A centrifuge has two rotary controls, speed and time, which share one knob design; 8,000 are needed a year. Heights are from the panel's face.

- The shaft is 6 mm across, flatted to 4.5 mm, and runs from 8 to 19.5 mm.
- Below it are an M10 bush up to 8 mm and a hexagon nut, 16 mm across flats, up to 7 mm. The knob should hide both.
- Winding the timer takes up to 220 N mm, with dry or gloved fingers.
- Travel is 270 degrees. At zero the shaft's flat faces straight down the panel, and the scale's zero lies 45 degrees to the left of that.
- The scale starts at a radius of 17.5 mm and must stay readable.
- The knob must not pull off, yet must come off for repair.

The knob is an ABS moulding, cored out to walls under 3 mm, except at the set screw's lug. It is 26 mm across at the skirt and 17.5 mm high. At that radius 220 N mm takes 17 N at the fingers, and 4.5 mm of panel stays free before the scale.

The skirt starts 4 mm above the panel. Its inside is over 20 mm across, which clears the nut's 18.5 mm corners and hides it. The central boss stops 0.5 mm above the bush.

Nineteen flutes at 18 degree pitch give grip. The twentieth is left out, and the wide rib in its place is the pointer. It lies 45 degrees from the flat, as the scale asks.

The bore copies the flatted shaft with 0.15 mm of play at its inner end and widens towards its mouth as draft. An M3 set screw through the side bears on the flat and holds the knob on; a lug beside the boss gives it thread length. Its hole is drilled and tapped after moulding. The lug is thus moulded solid, about 6 mm square under a 2 mm top, and the top can sink there. Longer packing won't prevent it, as the top freezes well before the lug. The lug must get a pocket, 2 mm square, cored from the knob's mouth up to the top. This leaves walls of about 2 mm round it, and the screw, which crosses the pocket, keeps about 4 mm of full thread.

The model, in CadQuery:

```python
"""Knob. z = 0 is the skirt's lower edge, 4 mm above the panel's face."""

from math import radians, sqrt, tan
import cadquery as cq

DRAFT = 1
BODY_DRAFT = 0.6
SPINDLE_D = 6
SPINDLE_FLAT = 4.5
KNOB_D = 26
KNOB_TOP_D = 23.5
KNOB_H = 17.5
KNOB_WALL = 2
FLUTES = 20
KNOB_TURN = 270
KNOB_PLAY, KNOB_BOSS_Z, GRUB_Z, GRUB_L = 0.15, 4.5, 8, 6  # an M3 set screw through the side bears on the flat
TICKS = 31
TICK_ANGLES = [90 + KNOB_TURN / 2 - k * KNOB_TURN / (TICKS - 1) for k in range(TICKS)]
GRUB_X = SPINDLE_D / 2 - SPINDLE_FLAT - GRUB_L  # the set screw's top, in the knob


def outline(*corners):
    """A polygon; a third number rounds its corner."""
    points = [c[:2] for c in corners]
    sketch = cq.Sketch().polygon(points + points[:1])
    for x, y, *radius in corners:
        if radius:
            sketch = sketch.reset().vertices(cq.selectors.NearestToPointSelector((x, y, 0))).fillet(radius[0])
    return sketch.reset()


def turned(*corners):
    """A half section of (r, z) corners, revolved about z."""
    return cq.Workplane("XZ").placeSketch(outline(*corners)).revolve(360, (0, 0, 0), (0, 1, 0))


def spindle_section(under=0):
    r = (SPINDLE_D - under) / 2
    flat = SPINDLE_D / 2 - SPINDLE_FLAT + under / 2
    y = sqrt(r**2 - flat**2)
    return cq.Sketch().arc((flat, -y), (r, 0), (flat, y)).close().assemble()


cross_hole = True

roof = KNOB_H - KNOB_WALL
knob = turned((10.2, 0), (KNOB_D / 2, 0), (KNOB_TOP_D / 2, KNOB_H, 0.6), (0, KNOB_H), (0, KNOB_BOSS_Z), (4.8, KNOB_BOSS_Z), (5, roof, 0.6), (9.8, roof, 0.8))

# the one wide rib is the pointer
flute = cq.Solid.makeCone(1, 1.1, KNOB_H + 1, cq.Vector(0, 0, 0), cq.Vector((KNOB_TOP_D - KNOB_D) / 2, 0, KNOB_H))
flutes = (
    cq.Workplane("XY", origin=(0, 0, -0.5))
    .polarArray(KNOB_D / 2 + 0.5, TICK_ANGLES[0] - 90 + 360 / FLUTES, 360 / FLUTES, FLUTES - 1, fill=False)
    .eachpoint(lambda loc: flute.moved(loc))
)
knob = knob.cut(flutes)

# lug for the set screw
lug = (
    cq.Workplane("XY", origin=(GRUB_X / 2, 0, KNOB_BOSS_Z))
    .placeSketch(cq.Sketch().rect(-GRUB_X, 6).vertices().fillet(1).reset())
    .extrude(roof + 0.5 - KNOB_BOSS_Z, taper=-DRAFT)
)
knob = knob.union(lug)

# spindle bore, wider towards its mouth
depth = roof - KNOB_BOSS_Z
spread = depth * tan(radians(BODY_DRAFT))
bore = (
    cq.Workplane("XY", origin=(0, 0, KNOB_BOSS_Z))
    .placeSketch(
        spindle_section(-KNOB_PLAY - 2 * spread),
        spindle_section(-KNOB_PLAY).moved(cq.Location(cq.Vector(0, 0, depth))),
    )
    .loft(ruled=True)
)
knob = knob.cut(bore)

if cross_hole:
    thread = cq.Workplane("YZ", origin=(GRUB_X, 0, GRUB_Z)).circle(1.5).extrude(GRUB_L + 0.5, both=True)
    access = cq.Workplane("YZ", origin=(GRUB_X - 1, 0, GRUB_Z)).circle(1.6).extrude(-GRUB_L)
    knob = knob.cut(thread).cut(access)

result = knob
```
